Between hand and thumb of a prosthesis sits one moving part: it swings on a post and carries the thumb's bending joint.

Datum: post axis; x along the post, z outward to the thumb, y across.

- Post: 3 mm pin. The part swings on it by 68 degrees, between two cams, each 2.5 mm thick, which share with it the room from x -5.8 to 11.4.
- Stop pin: 3 mm, parallel to the post at (y, z) = (2.8, 3.1), fixed in this part. It goes through both cams to the stops.
- Thumb: its fork, 8.5 mm wide inside, turns on a 2.5 mm pin along y at (x, z) = (0, 22).
- Drive link: 2 mm thick, end radius 2.3 mm, on a 2 mm pin along y at (6, 11.5). It leaves toward +x and slopes outward by 12 to 45 degrees as the thumb bends. It pushes or pulls along its own length with up to 268 N, and the thumb's pin reacts.
- Position magnet: 3 mm in diameter, 2 mm thick, facing +y at (0.4, 7.5), with its outer face at y 4.15.
- Sweat and dust under a rubber cover.

Yearly need: 300.

Link and thumb pull in opposite directions on lines up to 12.1 mm apart, so 268 N bends the part with up to 3.2 N m, and the post has to take this as a tilt. The barrel is therefore 12 mm long, which leaves only 0.2 mm of play in all beside the two cams. On a 3 mm post that gives about 45 MPa at its ends.

I mill the part from 7075 aluminium and hard anodise it, with the reamed holes masked. The arm is 8.3 mm wide, which leaves the thumb's fork 0.1 mm a side. A slot of 2.8 mm takes the link, so its pin is held on both sides. Behind the slot 6.2 mm of metal remain, and even without the cheeks this sees only about 61 MPa.

The stop pin is pressed into a boss that widens the barrel on one side. Between its hole and the post's there is 1.2 mm of wall. The magnet sits flush in a 2 mm deep pocket.

The model, in CadQuery:

```python
"""Thumb bracket."""

import math
import cadquery as cq

PIVOT_PIN, LINK_PIN, RUNNING_PLAY, PRESS = 2.5, 2, 0.05, 0.02
LINK_SEAT = LINK_PIN - PRESS
LINK_SLOT = 2.8
LEAD_IN = 0.3
SWING_START = 8
SWING_RANGE = 68
THUMB_PIVOT_R = 22
THUMB_CRANK = (6, 11.5)
POST_D = 3
BARREL_R = 4.15
BARREL_FROM = -3.2
BARREL_TO = 8.8
STOP_PIN = 3
STOP_R = 4.2
STOP_BOSS_R = 2.5
MAGNET_AT = (0.4, 7.5)
SIDE = "XZ"
END = "YZ"


def belt(plane, *wheels):
    """The outline of a line that runs anticlockwise round circles (x, y, r): r < 0 is a hollow, no r a corner."""
    wheels = [(cq.Vector(w[0], w[1]), w[2] if len(w) > 2 else 0) for w in wheels]
    runs = []
    for (a, ra), (b, rb) in zip(wheels, wheels[1:] + wheels[:1]):
        heading = math.atan2((b - a).y, (b - a).x) + math.asin((ra - rb) / (b - a).Length)
        out = cq.Vector(math.sin(heading), -math.cos(heading))
        runs.append((a + out * ra, b + out * rb))
    sketch = cq.Workplane(plane).moveTo(runs[0][0].x, runs[0][0].y)
    for (_, q), (following, _) in zip(runs, runs[1:] + runs[:1]):
        sketch = sketch.lineTo(q.x, q.y)
        if (following - q).Length > 1e-6:
            sketch = sketch.tangentArcPoint((following.x, following.y), relative=False)
    return sketch.close()


def pin_hole(d, at, width):
    """A cross hole with a lead-in on both faces."""
    half, r = width / 2, d / 2
    mouth = r + LEAD_IN
    return (
        cq.Workplane("XY", origin=(at[0], 0, at[1]))
        .polyline([
            (0, -12), (mouth, -12), (mouth, -half), (r, LEAD_IN - half),
            (r, half - LEAD_IN), (mouth, half), (mouth, 12), (0, 12),
        ])
        .close()
        .revolve(360, (0, 0, 0), (0, 1, 0))
    )


STOP_ANGLE = math.radians(90 - SWING_START - SWING_RANGE / 2)  # the stop pin lies opposite the cams' lobes
STOP_AT = (STOP_R * math.cos(STOP_ANGLE), STOP_R * math.sin(STOP_ANGLE))


def bracket_end_view():
    return belt(END, (-BARREL_R, 27), (0, 0, BARREL_R), (*STOP_AT, STOP_BOSS_R), (BARREL_R + 4.2, 7, -4.2), (BARREL_R, 27))


def bracket_side_view():
    return belt(SIDE, (BARREL_FROM, -6), (BARREL_TO, -6), (*THUMB_CRANK, BARREL_TO - THUMB_CRANK[0]), (0, THUMB_PIVOT_R, -BARREL_FROM))


BRACKET_SLOT = (3, 8.6, 15)  # floor, and the centres of its round ends

floor, low, high = BRACKET_SLOT

post_hole = cq.Workplane(END, origin=(-8, 0, 0)).circle((POST_D + RUNNING_PLAY) / 2).extrude(22)
stop_hole = cq.Workplane(END, origin=(-8, *STOP_AT)).circle((STOP_PIN - PRESS) / 2).extrude(22)
link_slot = (
    cq.Workplane(END, origin=(floor, 0, (low + high) / 2))
    .slot2D(high - low + LINK_SLOT, LINK_SLOT, 90)
    .extrude(14 - floor)
)
magnet_hole = (
    cq.Workplane(SIDE, origin=(MAGNET_AT[0], 6, MAGNET_AT[1]))
    .circle(3.1 / 2)
    .extrude(6 - (BARREL_R - 2))
)

bracket = (
    bracket_side_view().extrude(6, both=True)
    .intersect(bracket_end_view().extrude(14, both=True))
    .cut(post_hole)
    .cut(stop_hole)
    .cut(pin_hole(PIVOT_PIN + RUNNING_PLAY, (0, THUMB_PIVOT_R), 2 * BARREL_R))
    .cut(pin_hole(LINK_SEAT, THUMB_CRANK, 2 * BARREL_R))
    .cut(link_slot)
    .cut(magnet_hole)
)

result = bracket
```
